- **Job:** one of three equal jaws, 120° apart, that link a hydraulic piston to a pallet's pull stud and draw the pallet down.
- **Datum:** floor of the groove in the piston's rod, piston down; heights in mm upwards.
- **Piston rod:** groove Ø22 from 0 to 8, then a Ø29 knob to 18.
- **Stud:** Ø29 knob from 26; a 45° shoulder narrows it from 33.5 to a Ø20 neck at 38. A collar starts at 58.
- **Surrounding bore:** fixed, Ø50 up to 39, then a cone at 30° to the horizontal out to Ø62.
- **Between the jaws:** screw heads Ø8.5 on the rod, at height 13.
- **Motion:** the piston rises 8 mm to release. The stud's knob must then pass upwards, and a new one must enter from above.
- **Load:** 54 kN on the three together, at every clamping.
- **Surroundings:** coolant mist, fine chips.
- **Need:** 900 a year.

Each jaw carries 54 / 3 = 18 kN. A hook at either end overlaps its Ø29 knob by 3 mm. That gives 55 mm² of bearing and about 330 MPa, so the jaw is hardened 42CrMo4.

The upper hook matches the stud's 45° shoulder, which wedges the jaw outwards. The top 3 mm of the bore backs it there. Below, the back is relieved by 4 mm, so the raised jaw can tip about 8.5° over the bore's edge. The hooks then open to roughly Ø30.2; this thin margin needs a trial. A 30° ramp on the back meets the bore's cone and shuts the jaw again. The sole slopes by 10° to leave room for the tipping.

The waist is 6 mm thick: 18 kN / 172 mm² = 105 MPa mean tension. The hooks pull 4.3 mm inside its centroid, so 77 N·m / 158 mm³ adds about 490 MPa of bending, and the inner edges see some 590 MPa at every clamping. Steel hardened to a yield point of 900 MPa bears that as a steady load, but sharp inner corners at the roots of both hooks would invite fatigue cracks. They therefore have radii: 0.5 mm at the foot and 1 mm at the head, which just clear the knobs. Even so, the small radius at the foot about doubles the stress there, to some 1,200 MPa, which is past the yield point. How many clampings the jaw lasts is therefore open, and a set must first outlast the machine's lifetime of clampings at 54 kN in a trial.

All these faces are round, so one ring is turned and grooved from both ends, hardened, and parted by wire into three. The 8.7 mm cuts clear the screw heads by 0.1 mm a side.

The part in build123d (millimetres):

```python
"""Clamp jaw. One of three that are cut from a ring; it lies toward +x. The brief's datum lies at z = 936."""

import math
from build123d import *

X, Y, Z = Vector(1, 0, 0), Vector(0, 1, 0), Vector(0, 0, 1)
SIDES = (-1, 1)
CLAMP_ROD = 50
CLAMP_EDGE = 975
CLAMP_TOP = 992
STUD_NECK = 20
STUD_KNOB = 29
STUD_SHOULDER = 974
JAWS = 3
JAW_GAP = 8.7
JAW_FOOT = (936, 944)
JAW_HOOK, JAW_WAIST, JAW_LAND, JAW_PLAY = 3, 4, 3, 0.7  # reach of each hook, relief of the back, length backed by the bore, play under the foot
JAW_ROCK = 10
JAW_RAMP = 30
JAW_ROOTS = (0.5, 1)  # radii at the roots of the hooks, against fatigue: foot, head; they just clear the knobs


def frame(at, z=Z, x=None):
    """A place whose own z and x axes point as given."""
    return Location(Plane(origin=at, x_dir=x, z_dir=z))


def polar(r, degrees, z=0):
    return Vector(r * math.cos(math.radians(degrees)), r * math.sin(math.radians(degrees)), z)


def across(axis, at):
    """The sketch plane square to an axis. Its coordinates are y, z across "x"; x, z across "y"; x, y across "z"."""
    return {"x": Plane.YZ.offset(at), "y": Plane.XZ.offset(-at), "z": Plane.XY.offset(at)}[axis]


def outline(points):
    """A face from corners (u, v) or (u, v, radius)."""
    corners = [Vector(p[0], p[1]) for p in points]
    ends, edges = [], []
    for k, (corner, point) in enumerate(zip(corners, points)):
        radius = point[2] if len(point) > 2 else 0
        back, ahead = (corners[k - 1] - corner).normalized(), (corners[(k + 1) % len(corners)] - corner).normalized()
        half = math.acos(max(-1, min(1, back.dot(ahead)))) / 2
        leg = radius / math.tan(half)
        ends.append((corner + back * leg, corner + ahead * leg))
        if radius:
            crown = corner + (back + ahead).normalized() * (radius / math.sin(half) - radius)
            edges.append(Edge.make_three_point_arc(ends[-1][0], crown, ends[-1][1]))
    edges += [Edge.make_line(ends[k - 1][1], end[0]) for k, end in enumerate(ends) if (ends[k - 1][1] - end[0]).length > 1e-5]
    return Face(Wire(edges))


def prism(axis, points, start, end, mode=Mode.ADD):
    """An outline, extruded along an axis."""
    way = {"x": X, "y": Y, "z": Z}[axis]
    return extrude(across(axis, min(start, end)) * outline(points), amount=abs(end - start), dir=way, mode=mode)


def turned(profile, at=(0, 0, 0), way=Z, mode=Mode.ADD):
    """A profile of (radius, height), revolved."""
    revolve(frame(at, way) * (Plane.XZ * outline(profile)), axis=Axis(at, way), mode=mode)


def land(r, start, end, first=0, last=0):
    """A cylinder's line in a turned profile, with chamfers at its ends: positive on a shaft, negative in a bore."""
    way = math.copysign(1, end - start)
    return [*[(r - first, start)] * bool(first), (r, start + way * abs(first)), (r, end - way * abs(last)), *[(r - last, end)] * bool(last)]


def jaw_section():
    """The foot hooks under the piston's knob, the head over the stud's shoulder; the surrounding bore backs both. The foot is relieved, so that the jaw rocks open on it."""
    back, inside, hook = (CLAMP_ROD - 0.08) / 2, STUD_KNOB / 2 + 0.5, STUD_KNOB / 2 - JAW_HOOK
    (low, foot), head, top = JAW_FOOT, CLAMP_EDGE - JAW_LAND, STUD_SHOULDER + 8
    rock, ramp = (math.tan(math.radians(degrees)) for degrees in (JAW_ROCK, JAW_RAMP))
    sole, heel = low + JAW_PLAY, hook + (foot - low) * rock
    shoulder = [(r, STUD_SHOULDER + STUD_NECK / 2 - r, root) for r, root in ((hook, 0), (inside, JAW_ROOTS[1]))]
    return [*land(back, sole + (back - heel) * rock, foot), *land(back - JAW_WAIST, foot + JAW_WAIST, head - JAW_WAIST * ramp), *land(back, head, top, 0, 1),
            (inside, top), (hook, top - 4.5), *shoulder, (inside, foot, JAW_ROOTS[0]), (hook, foot), (heel, sole)]


with BuildPart() as jaw:
    turned(jaw_section())
    apex = JAW_GAP / 2 / math.sin(math.pi / JAWS)
    sector = [(apex, 0), *[tuple(polar(2 * CLAMP_ROD, s * 180 / JAWS) + X * apex)[:2] for s in SIDES]]
    prism("z", sector, JAW_FOOT[0], CLAMP_TOP, Mode.INTERSECT)

result = jaw.part
```
